Design the magnet body of a spring-applied motor brake, 20,000 a year. Springs push a flat steel armature away from it; a coil pulls the armature back.

Datum: shaft axis, pole face z = 0, body toward +z, leads leaving at 90°.

- Armature: 82 across, bore 24, 0.15 from the pole face when braked.
- Six springs, 7 across, 77 N each at 12.65 long.
- Coil ring: 46.3 inside, 63.7 outside, 10.5 long, potted in place. Its two leads, 1.3 across and 7 apart, leave outward at z = 6.
- Shaft: 21.5 across, turning.
- Bracket: seat at z = 16; a 40 mm centring bore starts at z = 16.2 and is free to z = 18.5. M4 screws at R35.5, at 30°, 150° and 270°, enter 6.5 from behind. Three more M4 enter 8.25 from the front on the same axes.
- Room: 85 across.

It runs near 100 °C.

The body is the magnet's iron, so it is low-carbon steel: S235 turned from thick tube, then milled and zinc plated.

It is 82 mm across like the armature, with a 24 mm bore that clears the shaft by 1.25 mm. The coil groove runs from 46 to 64 mm, 11 mm deep. Pulling 460 N through both poles takes about 0.85 mWb. The 5 mm left behind the groove gives 2π × 23 × 5 = 720 mm², so about 1.2 T, which mild steel carries.

Spring pockets are 7.4 mm wide and 12.5 deep; with the 0.15 mm gap the springs sit at 12.65. At R17.3 they leave 1.6 mm to the bore and 2.0 mm to the groove.

Three through holes are tapped M4 and serve both screw sets, whose tips stay 1.25 mm apart. A slot 10 mm wide and 8 deep lets the leads out. A 39.96 mm spigot, 1.5 long, centres the body in the bracket.

The part in build123d (millimetres):

```python
"""Brake body. z = 0 is the pole face."""

import math
from build123d import *

LEAD_IN = 0.5
SPIGOT_PLAY = 0.04  # on diameter, off the spigot
BRAKE_OD = 82
BRAKE_BORE = 24
BRAKE_T = 16
BRAKE_SPIGOT_L = 1.5
BRAKE_GROOVE_ID = 46
BRAKE_GROOVE_OD = 64
BRAKE_GROOVE_DEPTH = 11
BRAKE_SCREW_R, BRAKE_SCREW_TURN = 35.5, 30
LEAD_SLOT_W, LEAD_SLOT_DEPTH = 10, 8
SPRINGS, SPRING_R, SPRING_POCKET, SPRING_DEPTH = 6, 17.3, 7.4, 12.5
REAR_BEARING = (17, 40, 12, 24.4)
UP = (Align.CENTER, Align.CENTER, Align.MIN)


def turned(point, angle):
    """A point of the plane, turned about the origin; a corner radius after it is kept."""
    c, s = math.cos(math.radians(angle)), math.sin(math.radians(angle))
    return (point[0] * c - point[1] * s, point[0] * s + point[1] * c, *point[2:])


def polar(radius, count, start=0):
    return [turned((radius, 0), start + 360 * k / count) for k in range(count)]


BRAKE_SCREWS = polar(BRAKE_SCREW_R, 3, BRAKE_SCREW_TURN)
SPRING_PLACES = polar(SPRING_R, SPRINGS)


def outline(points, plane=Plane.XY):
    """A sketch through (x, y) or (x, y, corner radius) points."""
    with BuildSketch(plane) as sketch:
        Polygon(*[p[:2] for p in points], align=None)
        for radius in sorted({p[2] for p in points if len(p) > 2}):
            fillet([sketch.vertices().sort_by_distance((p[0], p[1], 0))[0] for p in points if p[2:] == (radius,)], radius)
    return sketch.sketch


def section(points):
    """A half section through (radius, z) points, to revolve about z."""
    return outline(points, Plane.XZ)


def ring(inner_d, outer_d, start, end):
    return section([(inner_d / 2, start), (outer_d / 2, start), (outer_d / 2, end), (inner_d / 2, end)])


def brake_body_profile():
    """The back of the body, from the spigot's tip to the rim."""
    spigot, tip = (REAR_BEARING[1] - SPIGOT_PLAY) / 2, BRAKE_T + BRAKE_SPIGOT_L
    return [(spigot - LEAD_IN, tip), (spigot, tip - LEAD_IN), (spigot, BRAKE_T), (BRAKE_OD / 2 - LEAD_IN, BRAKE_T), (BRAKE_OD / 2, BRAKE_T - LEAD_IN)]


with BuildPart() as body:
    revolve(section([(BRAKE_BORE / 2, 0), (BRAKE_BORE / 2, BRAKE_T + BRAKE_SPIGOT_L), *brake_body_profile(), (BRAKE_OD / 2, LEAD_IN), (BRAKE_OD / 2 - LEAD_IN, 0)]), Axis.Z)
    revolve(ring(BRAKE_GROOVE_ID, BRAKE_GROOVE_OD, 0, BRAKE_GROOVE_DEPTH), Axis.Z, mode=Mode.SUBTRACT)
    with Locations(*SPRING_PLACES):
        Cylinder(SPRING_POCKET / 2, SPRING_DEPTH, align=UP, mode=Mode.SUBTRACT)
    with Locations((0, BRAKE_SCREW_R)):
        Box(LEAD_SLOT_W, BRAKE_OD / 2 - BRAKE_GROOVE_ID / 2, LEAD_SLOT_DEPTH, align=UP, mode=Mode.SUBTRACT)
    with Locations(*BRAKE_SCREWS):
        Hole(4 / 2)

result = body.part
```
